- Purpose: hold a spray nozzle out to one side of an upright tube beneath a drone's rotor.
- Upright: 19.05 mm round aluminium, vertical. Datum: the point on its axis where the branch's axis meets it.
- At the far end: a vertical aluminium nozzle boss, 22.225 mm round, 32 mm high. The branch's axis meets the boss's axis 210 mm out and 31 mm down.
- Both joints are welded all round, and the finished fork then goes through an anodising bath.
- The nozzle's tip is 106 mm below the outer joint. A snag there puts 30 N on it, sideways at worst.
- The feed hose runs separately.
- Pesticide and daily washing.
- 9,600 a year.

The snag bends the branch most at the upright: 30 N x about 218 mm, measured along the slope to abreast of the nozzle's tip, = 6.5 N m. The nozzle hangs low, so it also twists the branch with 3.2 N m. A round tube suits both. In 6063-T6, 15.875 x 1.2 mm, bending is 35 MPa and the combined stress about 38 MPa. I keep it that low because the weld softens the metal beside it.

The two axes are 212.3 mm apart along a slope of 8.4°. Each end is notched to the round it meets, 19.05 mm at the upright and 22.225 mm at the boss. Both notches are tilted by the slope, so that upright and boss stand parallel.

Welding closes both ends. A 3 mm hole under each end, 18 mm from the neighbour's axis, lets hot gas escape and the anodising bath drain. The tube is sawn, then notched and drilled in a jig.

CAD program (build123d, mm):

```python
"""Long branch, drawn level: x runs along its axis from the datum to the boss, so the upright's top leans 8.4° from z, toward -x."""

from collections import namedtuple
from math import atan2, degrees, hypot, radians, tan
from build123d import *

X = Vector(1, 0, 0)
Z = Vector(0, 0, 1)
CUT = Mode.SUBTRACT
PITCH = {3: 0.5, 4: 0.7, 5: 0.8, 16: 1.5}  # ISO metric; M16 is fine
TAP_DRILL = {3: 2.5, 4: 3.3, 5: 4.2, 16: 14.5}
ROD_D = 19.05
FORK_Z = -222
BRANCH_D, BRANCH_WALL, BRANCH_TRIM, BRANCH_END_Z, BRANCH = 15.875, 1.2, 6, -253, {"long": -210, "short": 88}
BRANCH_VENT, BRANCH_VENT_AT = 3, 18  # under each end, for the weld's gas and the anodising bath
BOSS_D = 22.225
Bore = namedtuple("Bore", "at along d depth tap blind", defaults=(False, False))


def rod(start, along, d, length, mode=Mode.ADD):
    add(Solid.make_cylinder(d / 2, length, Plane(start, z_dir=along)), mode=mode)


def drill(holes):
    """Holes; a blind thread has its tap drill's lead and point under it."""
    tools = []
    for h in holes:
        tool = Solid.make_cylinder(h.d / 2, h.depth, Plane(h.at, z_dir=h.along))
        if h.blind:
            r, deep = TAP_DRILL[h.d] / 2, h.depth + 2 * PITCH[h.d]
            point = Solid.make_cone(r, 0, r / tan(radians(59)), Plane(Vector(h.at) + Vector(h.along) * deep, z_dir=h.along))
            tool = tool.fuse(Solid.make_cylinder(r, deep, Plane(h.at, z_dir=h.along)), point)
        tools.append(tool)
    add(tools, mode=CUT)


def tube(d, wall, start, end, along=Z):
    rod(along * start, along, d, end - start)
    rod(along * start, along, d - 2 * wall, end - start, CUT)


def branch_run(kind):
    """Length between the axes of rod and boss, and the slope."""
    return hypot(BRANCH[kind], FORK_Z - BRANCH_END_Z), degrees(atan2(FORK_Z - BRANCH_END_Z, abs(BRANCH[kind])))


def branch_saddles(kind):
    length, slope = branch_run(kind)
    upright = Z.rotate(Axis.Y, -slope)
    return [Bore(X * x + upright * ROD_D, -upright, d, 2 * ROD_D) for x, d in ((0, ROD_D), (length, BOSS_D))]


def branch_vents(kind):
    return [Bore((x, 0, -BRANCH_D / 2), Z, BRANCH_VENT, 2 * BRANCH_WALL) for x in (BRANCH_VENT_AT, branch_run(kind)[0] - BRANCH_VENT_AT)]


kind = "long"

with BuildPart() as part:
    tube(BRANCH_D, BRANCH_WALL, BRANCH_TRIM, branch_run(kind)[0] - BRANCH_TRIM, X)
    drill(branch_saddles(kind) + branch_vents(kind))

result = part.part
```
